Upper shell of a pluggable optical-cable plug; 400,000 a year. In mm: x from the cage stop toward the nose, z up from the belly.
- Section 13.55 x 8.55, nose at x 47.5, head back to x −9. Last 10.4 open below, 11.9 wide to z 5.7.
- Board: top z 3.25, 10.7 wide to x 33 and 9.2 beyond, side notches 1.8 long at x 22 reaching in to y ±4.4. It takes the connector's push.
- Chip 3 x 3 at x 32.9, top z 4.15, cooled through a 1 mm pad squeezed 0.2.
- Lens block on the board: 8.6 wide, x 23.4 to 30.2; its clip 6.4 wide, x 15.9 to 30.4. Both reach z 7.55.
- Lower shell: bosses 3.2 across, tops z 6.1, at x 13.4, y ±3.5, 7 ±0.11 apart, for M1.6 screws; hooks at x 36.1–37.0, y ±5.3, z 4.2–5.2; side rails 11.8 across outside, which close on a step in this shell's side walls at z 2.15.
- Cable anchor at z 4.8: neck 3.15, x −1.35 to 0.15, 90 N. Its hexagonal ring, 3.6 across flats, mustn't turn.
- Boot neck 5 across, x −9 to −8.
- Outside: 0.05 spring collar, x 0–8.3; 0.2 sheet cap folded over the head; label 30.6 x 11.

At the connector the walls have at most (13.55 − 11.9)/2 = 0.83 mm a side, of which the drafts and the nose's taper leave 0.6 to 0.7, and the shell must conduct heat and shield. Hot-chamber zinc fills walls of 0.6 to 0.7, so I cast it, then tumble it and plate it with nickel over a copper strike.

The outside leans 1° from a parting at z = 1. Everything inside hangs from the roof and draws downward: ledges for the board, keys in its notches, half a saddle for the anchor's neck, and a rib 0.1 from the ring's flat. The keys sit forward, 0.025 from the edge that takes the push.

One boss socket is round and locates the lower shell. The other is a slot 0.3 longer across the plug, which absorbs the ±0.11 scatter. A slide from the nose opens windows for the hooks.

The chip's pedestal holds the pad in a seat with its floor at z 4.95, which squeezes it by 0.2; the pedestal is cored from above to keep the wall even. Shallow recesses take collar, label and the cap's folded tabs.

The part in FreeCAD (millimetres):

```python
"""Base shell."""

import FreeCAD as App
import Part
from FreeCAD import Vector
from math import radians, tan

WIDTH, HEIGHT, LENGTH = 13.55, 8.55, 47.5
OPEN_LENGTH, OPEN_WIDTH = 10.4, 12.25  # at the belly; 11.95 at the top of the host's connector
HEAD, HEAD_LOW, HEAD_TOP = 9, -0.9, 9.2
NOSE, NOSE_DROP, NOSE_TAPER, LIP_Z = 3.8, 1, 1, 5.8
CORNER = 0.4
RECESS = 0.15
LABEL_X = 26.7
LABEL_LENGTH = 30.6
LABEL_WIDTH = 11
WALL, END_WALL, FIT = 0.9, 1, 0.1
PARTING, DRAFT_OUT, DRAFT_IN, DRAFT_SIDE, DRAFT_SHUT = 1, 1, 2, 1.5, 3
ROOF = HEIGHT - WALL
COVER_END = LENGTH - OPEN_LENGTH
SHIELD_X = COVER_END - END_WALL / 2
SHIELD_HIGH = 3.85
SEAM_WIDTH, SEAM_Z, SEAM_STEP = 12.1, 2.15, 0.5  # the cover's rails close on a step in each side wall
TOE_Y = 5.3
TOE_Z = 4.2
TOE_T = 1
TOE_WIDTH = 1.2
SCREW_X = 13.4
SCREW_Y = 3.5
SCREW_SEAT = 7
SCREW_CLEAR = 2
SCREW_BORE = 3.8
SCREW_PAD, BOSS_D, BOSS_TOP = 5.1, 3.6, 6.1
SOCKET, SNUG = 0.5, 0.025  # how deep the bosses sit in the base; the play a side of all that locates
SOCKET_SLOT = 0.3  # one socket is so much longer than wide, for the scatter of the bosses' distance
SCREWS = [(SCREW_X, SCREW_Y), (SCREW_X, -SCREW_Y)]
CARD_Z = 2.25
CARD_T = 1
BOARD_SHOULDER = 33
BOARD_R = 0.5
BOARD_TOP = CARD_Z + CARD_T
KEY_X, KEY_LENGTH, KEY_Y, LEDGE_Y, LEDGE_XS = 22, 1.8, 4.4, 4.5, (18.5, 29.5)
KEY_PLAY = 0.06  # a side, in routed notches; the keys stand forward in them, snug on the edge that takes the connector's push
CHIP_X = 32.9
CHIP_HEIGHT = 0.9
PAD = 3
PAD_T = 1
PAD_SQUEEZE = 0.2
PAD_SEAT = 0.4
CABLE_Z = 4.8
BOOT_NECK = 5
SADDLE_X = -0.6
SADDLE_T = 1.5
SADDLE_D = 3.2
RING_FLATS = 3.6
RING_RIB_X = -4.8
REAR_WALL = END_WALL - HEAD
CAP_T = 0.2
COLLAR_SEAT = 0.1
CAP_TAB = 4
CAP_FOLD = 2.6
COLLAR_END = 8.3


def lean(height, angle=DRAFT_OUT):
    return height * tan(radians(angle))


def mirrored(points):
    """Half an outline (across, up), closed by its mirror image."""
    return [*points, *[(-a, b) for a, b in reversed(points)]]


def across(points, width):
    """A side profile (x, z), extruded to both sides."""
    outline = [Vector(x, -width / 2, z) for x, z in [*points, points[0]]]
    return Part.Face(Part.makePolygon(outline)).extrude(Vector(0, width, 0))


def lengthwise(points, start, end):
    """A cross-section (y, z), extruded along x."""
    outline = [Vector(start, y, z) for y, z in [*points, points[0]]]
    return Part.Face(Part.makePolygon(outline)).extrude(Vector(end - start, 0, 0))


def round_lengthwise(shape, chosen):
    """Fillet the edges along x whose height is chosen."""
    edges = [e for e in shape.Edges
             if abs(e.tangentAt(e.FirstParameter).x) > 0.9999 and chosen(e.CenterOfMass.z)]
    return shape.makeFillet(CORNER, edges)


def rounded(length, width, radius, z):
    """A rectangle with round corners, at height z."""
    x, y = length / 2 - radius, width / 2 - radius
    arcs = [Part.makeCircle(radius, Vector(a, b, z), Vector(0, 0, 1), angle, angle + 90)
            for a, b, angle in ((x, y, 0), (-x, y, 90), (-x, -y, 180), (x, -y, 270))]
    edges = []
    for previous, arc in zip(arcs[-1:] + arcs[:-1], arcs):
        start, end = previous.valueAt(previous.LastParameter), arc.valueAt(arc.FirstParameter)
        if start.distanceToPoint(end) > 1e-6:  # a slot has no straight ends
            edges.append(Part.makeLine(start, end))
        edges.append(arc)
    return Part.Wire(edges)


def ribs(places, length, width, root, tip, radius=0.3):
    """Drafted ribs or bosses that stand from height root to height tip."""
    inset = lean(abs(tip - root), DRAFT_IN)
    foot = rounded(length, width, radius, root)
    end = rounded(length - 2 * inset, width - 2 * inset, radius - inset, tip)
    rib = Part.makeLoft([foot, end], True, True)
    return Part.makeCompound([rib.translated(Vector(x, y, 0)) for x, y in places])


def rod(diameter, start, end):
    """A cylinder along x."""
    return Part.makeCylinder(diameter / 2, end - start, Vector(start, 0, CABLE_Z), Vector(1, 0, 0))


def inside(start, end, width, step=0):
    """The room between the base's side walls, of that width at the belly."""
    def half(z):
        return width / 2 - lean(z, DRAFT_SIDE)
    seam = [(half(SEAM_Z), SEAM_Z), (half(SEAM_Z) - step, SEAM_Z)] if step else []
    outline = mirrored([(half(WALL - 3), WALL - 3), *seam, (half(HEAD_TOP) - step, HEAD_TOP)])
    return lengthwise(outline, start, end)


def toe_windows():
    # A slide from the nose opens them in the base's shielding wall
    return Part.makeCompound([
        Part.makeBox(LENGTH, TOE_WIDTH, TOE_T + 2 * FIT, Vector(COVER_END - END_WALL, y - TOE_WIDTH / 2, TOE_Z))
        for y in (TOE_Y, -TOE_Y)
    ])


def base_hollow():
    # The base's inside, which the core of the die forms
    head_roof, lip = HEAD_TOP - END_WALL, LENGTH - END_WALL
    pedestal = BOARD_TOP + CHIP_HEIGHT + PAD_T - PAD_SQUEEZE
    key, key_x = lean(ROOF - BOARD_TOP, DRAFT_IN) - KEY_PLAY, KEY_X + KEY_PLAY - SNUG
    under_roof = across([(-3 * HEAD, -2), (2 * LENGTH, -2), (2 * LENGTH, LIP_Z), (lip + 0.1, LIP_Z), (lip, ROOF - NOSE_DROP + 0.2),
                         (LENGTH - NOSE, ROOF), (SADDLE_X, ROOF), (SADDLE_X, head_roof), (REAR_WALL, head_roof),
                         (REAR_WALL - lean(head_roof - CABLE_Z, DRAFT_IN), CABLE_Z), (-3 * HEAD, CABLE_Z)], WIDTH)
    rooms = []
    # Along the seam, round the cover's toes, and over the host's connector
    for stretch in ((-3 * HEAD, BOARD_SHOULDER, SEAM_WIDTH, SEAM_STEP), (BOARD_SHOULDER, SHIELD_X, SEAM_WIDTH), (SHIELD_X, 2 * LENGTH, OPEN_WIDTH)):
        room = inside(*stretch).common(under_roof)
        rooms.append(round_lengthwise(room, lambda z: z > LIP_Z + 1))
    hollow = rooms[0].multiFuse(rooms[1:]).removeSplitter()
    # Saddle for the crimp body, a rib that keeps its ring from turning, and the shielding wall over the board
    hollow = (
        hollow
        .cut(ribs([(SADDLE_X, 0)], SADDLE_T, WIDTH, head_roof, CABLE_Z))
        .cut(ribs([(RING_RIB_X, 0)], END_WALL, RING_FLATS, head_roof, CABLE_Z + RING_FLATS / 2 + FIT))
        .cut(ribs([(SHIELD_X, 0)], END_WALL, WIDTH, ROOF, SHIELD_HIGH))
    )
    # The wall's feet and the ledges that the board lies on, and keys that fill its notches and take the connector's push
    hollow = (
        hollow
        .cut(ribs([(SHIELD_X, s * TOE_Y) for s in (1, -1)], END_WALL, 4, ROOF, BOARD_TOP))
        .cut(ribs([(x, s * (LEDGE_Y + 1)) for x in LEDGE_XS for s in (1, -1)], 1.6, 2, ROOF, BOARD_TOP))
        .cut(ribs([(key_x, s * (KEY_Y + 1)) for s in (1, -1)], KEY_LENGTH + 2 * key, 2 + 2 * key, ROOF, CARD_Z + FIT, BOARD_R + key))
    )
    # Screw pads with sockets for the cover's bosses: a round one locates it, and a slot keeps it from turning
    hollow = hollow.cut(ribs([(SCREW_X, s * (SCREW_Y + 1)) for s in (1, -1)], SCREW_PAD, SCREW_PAD + 2, ROOF, BOSS_TOP - SOCKET, SCREW_PAD / 2 - FIT))
    socket_r, socket_height = BOSS_D / 2 + SNUG, BOSS_TOP - WALL
    round_socket = Part.makeCone(socket_r, socket_r - lean(socket_height, DRAFT_IN), socket_height, Vector(*SCREWS[0], WALL))
    slot_width = BOSS_D + 2 * SNUG
    slot_socket = ribs(SCREWS[1:], slot_width, SOCKET_SLOT + slot_width, WALL, BOSS_TOP, slot_width / 2)
    hollow = hollow.fuse(round_socket).fuse(slot_socket).removeSplitter()
    # The pedestal that cools the chip
    hollow = (
        hollow
        .cut(ribs([(CHIP_X, 0)], PAD + 1.7, PAD + 1.7, ROOF, pedestal - PAD_SEAT, 0.8))
        .fuse(ribs([(CHIP_X, 0)], PAD + 0.2, PAD + 0.2, pedestal - PAD_SEAT, pedestal))
    )
    # Above the parting the rear opening's edges lean further, for the die's halves shut on each other along them
    for top, step in ((SEAM_Z, 0), (CABLE_Z, SEAM_STEP)):
        half = SEAM_WIDTH / 2 - step - lean(top, DRAFT_SIDE)
        foot = half + lean(top - PARTING, DRAFT_SHUT)
        outline = mirrored([(foot + lean(3, DRAFT_SIDE), PARTING - 3), (foot, PARTING), (half, top)])
        hollow = hollow.fuse(lengthwise(outline, REAR_WALL - 2 * HEAD, REAR_WALL))
    return (
        hollow
        .fuse(rod(BOOT_NECK, -3 * HEAD, REAR_WALL + 1))
        .fuse(rod(SADDLE_D, SADDLE_X - 1, SADDLE_X + 1))
        .removeSplitter()
    )


sections = []
# Head, collar seat and body, each widest at the parting
for start, end, low, high, inset in [(-HEAD, 0, HEAD_LOW, HEAD_TOP, 0),
                                     (0, COLLAR_END + FIT, COLLAR_SEAT, HEIGHT - COLLAR_SEAT, COLLAR_SEAT),
                                     (COLLAR_END + FIT, LENGTH, 0, HEIGHT, 0)]:
    outline = mirrored([(WIDTH / 2 - inset - lean(abs(z - PARTING)), z) for z in (low, PARTING, high)])
    sections.append(round_lengthwise(lengthwise(outline, start, end), lambda z: abs(z - PARTING) > CORNER))
base = sections[0].multiFuse(sections[1:]).removeSplitter()
# Lead-in at the nose, draft on both ends
base = base.common(across([(lean(2) - HEAD, PARTING - 2), (LENGTH - 2 * NOSE, -NOSE_DROP), (LENGTH, PARTING),
                           (LENGTH - lean(HEIGHT - NOSE_DROP - PARTING), HEIGHT - NOSE_DROP), (LENGTH - 3 * NOSE, HEIGHT + 2 * NOSE_DROP),
                           (lean(10) - HEAD, PARTING + 10), (-HEAD, PARTING)], 2 * WIDTH))
for s in (1, -1):
    base = base.cut(
        Part.makeBox(2 * NOSE, 2, 2 * HEIGHT, Vector(0, s - 1, -HEIGHT))
        .rotated(Vector(0, 0, 0), Vector(0, 0, 1), -s * NOSE_TAPER)
        .rotated(Vector(0, 0, 0), Vector(1, 0, 0), s * DRAFT_OUT)
        .translated(Vector(LENGTH - NOSE, s * WIDTH / 2, PARTING))
    )
base = base.cut(base_hollow()).cut(toe_windows())
label = (
    Part.Face(rounded(LABEL_LENGTH + 0.3, LABEL_WIDTH + 0.3, 0.8, HEIGHT - RECESS))
    .extrude(Vector(0, 0, RECESS))
    .translated(Vector(LABEL_X, 0, 0))
)
base = base.cut(label)
# Notches for the cap's tabs
notch_length = CAP_TAB + 2 * FIT
for s in (1, -1):
    corner = Vector(-HEAD / 2 - notch_length / 2, s * WIDTH / 2 - CAP_FOLD, HEAD_TOP - CAP_T)
    base = base.cut(Part.makeBox(notch_length, 2 * CAP_FOLD, 1, corner))
# Screw holes and the pedestal's coring
for x, y in SCREWS:
    base = base.cut(Part.makeCylinder(SCREW_CLEAR / 2, HEIGHT - BOSS_TOP, Vector(x, y, BOSS_TOP)))
    base = base.cut(Part.makeCylinder(SCREW_BORE / 2, HEIGHT - SCREW_SEAT, Vector(x, y, SCREW_SEAT)))
base = base.cut(ribs([(CHIP_X, 0)], PAD - 0.3, PAD - 0.3, HEIGHT, BOSS_TOP - 0.2, 0.5))

result = base.removeSplitter()
Part.show(result)
```
